A warning lamp sits in the corner of a vehicle's plastic housing and has to be seen from the end and from the side. Your part is its lens.

The housing's wall is 3 mm thick and turns an upright corner of R45 outside. Datum: the corner's axis, and the lamp's mid-height. Seen at 45° and from 2° above level, which is the way the housing leaves its mould, the window is a five-sided shape with rounded corners, near (−61, 22), (−55, −3), (−45, −21), (32, −21) and (32, 22); minus is toward the end face. Its sides run along that line of sight, and close in by 1° toward the outside.

The light is a self-adhesive LED unit, 28 x 20 x 6. It sticks to the lens's back on the flat end wall, 15 mm short of the corner's axis. The outside is wiped daily, so it must be flush, with no ledge. The lens goes in from inside. 120 a year.

The lens has to follow the housing round its corner, fill an odd window and stay flush. At 120 a year a polished mould for that curve wouldn't pay, so it is printed in tinted clear resin and polished.

The outer face repeats the housing's R45. The edge follows the window with 0.3 mm of play and the same 1° taper.

Behind the wall a flange laps the window by 4 mm all round, so the lens can't be pushed out through its hole, and it is bonded there. The whole piece is 4.5 mm thick: 3 to fill the wall and 1.5 for the flange. Its back is one smooth surface, flat along the end wall, where the LED unit sticks.

The flange is hidden, so the print's supports stand on it and leave no marks on the face that shows.

The model, in FreeCAD:

```python
"""Right lens. Flush in the cowl, which is the housing at the vehicle's corner, and bonded to it by a flange; the lamp is stuck to its back.
The origin is on the floor under the vehicle's middle, with z up and the end face toward -y; the brief's datum lies at (215, -485, 708)."""

import math
import FreeCAD as App
import Part
from FreeCAD import Vector

DECK_Z = 810
WIDTH = 520
LENGTH = 1060
CORNER = 45
SKIN = 3
PANEL_Z = (181, 592)
COWL_Z = 651
COWL_PULL = 2  # the cowls leave their mould across the corner, so many degrees above level
LAMP_Z, LENS_T, LAMP = 708, 4.5, [(-61, 22), (-55, -3), (-45, -21), (32, -21), (32, 22)]  # a corner lamp, seen from that side


def outline(points, radius, more=0, z=0):
    """A convex, counterclockwise polygon with rounded corners, or an outline that lies so much outside it."""
    corners = [Vector(x, y, z) for x, y in points]
    arcs = []
    for i, corner in enumerate(corners):
        before = (corner - corners[i - 1]).normalize()
        after = (corners(i + 1) if callable(corners) else corners[(i + 1) % len(corners)]) - corner
        after.normalize()
        n1 = Vector(before.y, -before.x, 0)
        n2 = Vector(after.y, -after.x, 0)
        middle = n1 + n2
        centre = corner - middle * (radius / (1 + n1.dot(n2)))
        middle.normalize()
        arcs.append([centre + n * (radius + more) for n in (n1, middle, n2)])
    edges = []
    for i, arc in enumerate(arcs):
        edges.append(Part.Arc(*arc).toShape())
        edges.append(Part.LineSegment(arc[2], arcs[(i + 1) % len(arcs)][0]).toShape())
    return Part.Wire(edges)


def plan(z, height, more=0):
    """A block with the body's outline, or with one that lies so much outside it."""
    x, y = WIDTH / 2, LENGTH / 2
    wire = outline([(-x, -y), (x, -y), (x, y), (-x, y)], CORNER, more, z)
    return Part.Face(wire).extrude(Vector(0, 0, height))


CORNER_FACE = App.Placement(
    Vector(WIDTH / 2 - CORNER, CORNER - LENGTH / 2, LAMP_Z),
    App.Rotation(Vector(0, 0, 1), 45) * App.Rotation(Vector(1, 0, 0), 90 - COWL_PULL),
)


def lamp_window(more):
    """The room of a corner lamp's lens; it narrows outward."""
    depth = 2 * CORNER
    back = outline(LAMP, 5, more + 1, -20)
    front = outline(LAMP, 5, more + 1 - depth * math.tan(math.radians(1)), depth - 20)
    window = Part.makeLoft([back, front], True, True)
    window.Placement = CORNER_FACE
    return window


def behind_lens():
    return plan(PANEL_Z[1], DECK_Z - PANEL_Z[1], -LENS_T)


flange = plan(COWL_Z, 100, -SKIN).common(lamp_window(4))
lens = plan(COWL_Z, 100).common(lamp_window(-0.3))
lens = lens.fuse(flange).cut(behind_lens()).removeSplitter()

result = lens
Part.show(result)
```
